- Dark frame that holds a lens and an LED board in a rounded corner of a robot's skin.
- Datum: floor point on the vertical axis of the corner's R130 curve. u runs square to the corner's diagonal, positive toward the robot's end.
- Skin: 3.5 thick, leaning 1°, R130 at its top, z 153. Its notch has its floor at z 129 and starts at u −66, widening to −88 at the top. From u 71 the floor falls in a round, to z 124 at the end panel, which begins at u 81.5.
- Lens: four-sided, z 135 to 151; u −60 to 76 at its foot, −75 to 69 at its top, all taken 85 out along the diagonal; from there outward its edges draw in by 0.6°. It is put in from behind, and a rim 1.5 wide and 1.5 thick stops it against the frame.
- LED board: 110 x 34, flat, 98 out along the diagonal; screws at u ±45, z 122.
- No fastener may show outside.
- Weight of lens and board only; indoors.
- Two per robot, 2,000 a year.

Everything here faces along the corner's diagonal: the lens opening, the board and its screws. So the mould opens along that line, and one pull forms the window and the bosses without slides. The window's edges have 0.6° of draft.

The frame sits in the notch and follows the skin's curved face, with a gap of about 0.5 mm at the top of the slanted edge and, through the 0.6° of draft on its own edges, 0.8 to 1 mm along the floor. Its wall is 3.6 thick. The opening is 0.2 mm larger all round than the lens.

Beside the end panel the notch's floor falls to z 124. A straight foot, above z 129.5, would leave a hole there about 10 mm long and up to 5 mm high. So from u 72 the foot follows the round down to z 126, 0.8 mm clear of the skin, and stops 0.8 mm short of the panel. Its round and its side both lean clear of the mould's pull.

To keep fasteners out of sight, a lip 2.5 mm thick reaches down behind the skin to z 116 and is cemented there. That gives 13 mm of overlap across 110 mm. Two bosses on the lip end in one flat plane, 98 mm out, so a flat board fits a curved corner. They have 2.3 mm holes for tapping screws. The material is ABS, which cements well.

The part in CadQuery (millimetres):

```python
"""Right light housing, drawn in its place at the robot's front right corner.

The origin lies on the floor at the robot's middle, X forward, Y left, Z up; the brief's datum is at (308.9, -170, 0).
The skirt is the skin that the brief describes.
"""

import math
import cadquery as cq

LENGTH = 925
WIDTH = 620
BUMPER_OUT = 10
NOSE_X, SIDE_Y = LENGTH / 2 - BUMPER_OUT, WIDTH / 2 - BUMPER_OUT
BOW_R, CORNER_R = 1200, 130
CORNER_Y = SIDE_Y - CORNER_R
BOW_ANGLE = math.asin(CORNER_Y / (BOW_R - CORNER_R))
CORNER_X = NOSE_X - BOW_R + (BOW_R - CORNER_R) * math.cos(BOW_ANGLE)
SIDES = (-1, 1)
SKIRT_TOP = 153
SKIRT_WALL = 3.5
DRAFT = 1
SEAM = 0.5
LIGHT_Z = 129
NOTCH = [(-88, SKIRT_TOP), (-66, LIGHT_Z), (81, LIGHT_Z), (81, SKIRT_TOP)]  # seen square to a corner
LENS = [(-75, 151, 1.5), (-60, 135, 4), (76, 135, 1.5), (69, 151, 4)]
LIGHT_WALL = SKIRT_WALL + 0.1
LIGHT_DRAFT = 0.6
LIGHT_BOSS_U, LIGHT_BOSS_Z, LIGHT_BOARD_R, LIP_Z = 45, 122, 98, 116
DIP_ROUND = (-196.8, 109, 20)  # y, z and radius of the round in which the notch's floor falls beside the end panel
PANEL_EDGE_Y = -184  # the end panel's edge below the notch
FOOT_SEAM = 0.8  # about what the drafted foot leaves along the floor
PILOT_D = 2.3
BOSS_D = 6.5


def slope(angle):
    return math.tan(math.radians(angle))


def outline(*corners):
    """A closed wire through corners (x, y) or (x, y, radius)."""
    wire = cq.Wire.makePolygon([cq.Vector(c[0], c[1], 0) for c in corners], close=True)
    for c in corners:
        if len(c) > 2:
            point = cq.Vector(c[0], c[1], 0)
            vertex = min(wire.Vertices(), key=lambda v: (v.Center() - point).Length)
            wire = wire.fillet2D(c[2], [vertex])
    return wire


def peg(d, length, draft):
    """Moulded bosses or their cored holes, d across at the board and drafted toward the wall behind them."""
    return (
        cq.Workplane(corner_plane(LIGHT_BOARD_R))
        .pushPoints([(s * LIGHT_BOSS_U, LIGHT_BOSS_Z) for s in SIDES])
        .circle(d / 2)
        .extrude(length, taper=draft)
    )


def plan(out=0, z=0):
    """The body's outline at height z, out beyond the skirt's top edge."""
    r = CORNER_R + out
    x, y = CORNER_X + r * math.cos(BOW_ANGLE), CORNER_Y + r * math.sin(BOW_ANGLE)
    middle = (math.pi / 2 + BOW_ANGLE) / 2
    mx, my = CORNER_X + r * math.cos(middle), CORNER_Y + r * math.sin(middle)
    side = SIDE_Y + out
    wire = cq.Workplane("XY", origin=(0, 0, z)).moveTo(CORNER_X, side)
    for s in SIDES:
        wire = (
            wire.lineTo(CORNER_X * s, -side * s)
            .threePointArc((mx * s, -my * s), (x * s, -y * s))
            .threePointArc(((NOSE_X + out) * s, 0), (x * s, y * s))
            .threePointArc((mx * s, my * s), (CORNER_X * s, side * s))
        )
    return wire.close().val()


def drum(out=0, z0=0, z1=200):
    """The room inside the skirt's drafted face, moved out."""
    rows = [plan(out - (SKIRT_TOP - z) * slope(DRAFT), z) for z in (z0, z1)]
    return cq.Workplane(obj=cq.Solid.makeLoft(rows, True))


def corner_plane(radius=0):
    """A plane square to the corner's diagonal, radius out from the corner's centre; its y is the height."""
    way = cq.Vector(1, -1, 0).normalized()
    return cq.Plane(
        origin=cq.Vector(CORNER_X, -CORNER_Y, 0) + way * radius,
        xDir=cq.Vector(-way.y, way.x, 0),
        normal=way,
    )


def corner_prism(corners, grow=0, draft=0, length=90):
    wire = outline(*corners)
    if grow:
        wire = wire.offset2D(grow)[0]
    plane = corner_plane(85 if draft else 60)
    return (
        cq.Workplane(plane)
        .newObject([wire.moved(plane.location)])
        .toPending()
        .extrude(50 if draft else length, taper=draft)
    )


def dip_foot():
    """Carries the frame's foot down between the skirt's round and the end panel."""
    y, z, r = DIP_ROUND
    dip = cq.Workplane("YZ", origin=(NOSE_X - 15, y, z)).circle(r + FOOT_SEAM).extrude(30, both=True)
    return (
        cq.Workplane("XY", origin=(NOSE_X - 35, y, z + r - 8))
        .box(40, PANEL_EDGE_Y - FOOT_SEAM - y, 10, centered=False)
        .cut(dip)
    )


def make_right_light_housing():
    """The dark frame of a corner light; its lip is cemented behind the skirt and carries the LED board."""
    lip = (
        corner_prism([(-55, LIP_Z, 3), (55, LIP_Z, 3), (55, LIGHT_Z + 4), (-55, LIGHT_Z + 4)])
        .cut(drum(-LIGHT_WALL - 2.5))
        .union(peg(BOSS_D - 0.5, 21, -0.6))
        .intersect(drum(-LIGHT_WALL))
        .cut(peg(PILOT_D, 16.5, 0.6))
    )
    frame = [
        (NOTCH[0][0] + SEAM, SKIRT_TOP),
        (NOTCH[1][0] + SEAM, LIGHT_Z + SEAM, 8),
        (NOTCH[2][0], LIGHT_Z + SEAM),
        NOTCH[3],
    ]
    return (
        corner_prism(frame, draft=LIGHT_DRAFT)
        .union(dip_foot())
        .intersect(drum())
        .cut(drum(-LIGHT_WALL))
        .cut(corner_prism(LENS, 0.2, LIGHT_DRAFT))
        .union(lip)
    )


result = make_right_light_housing()
```
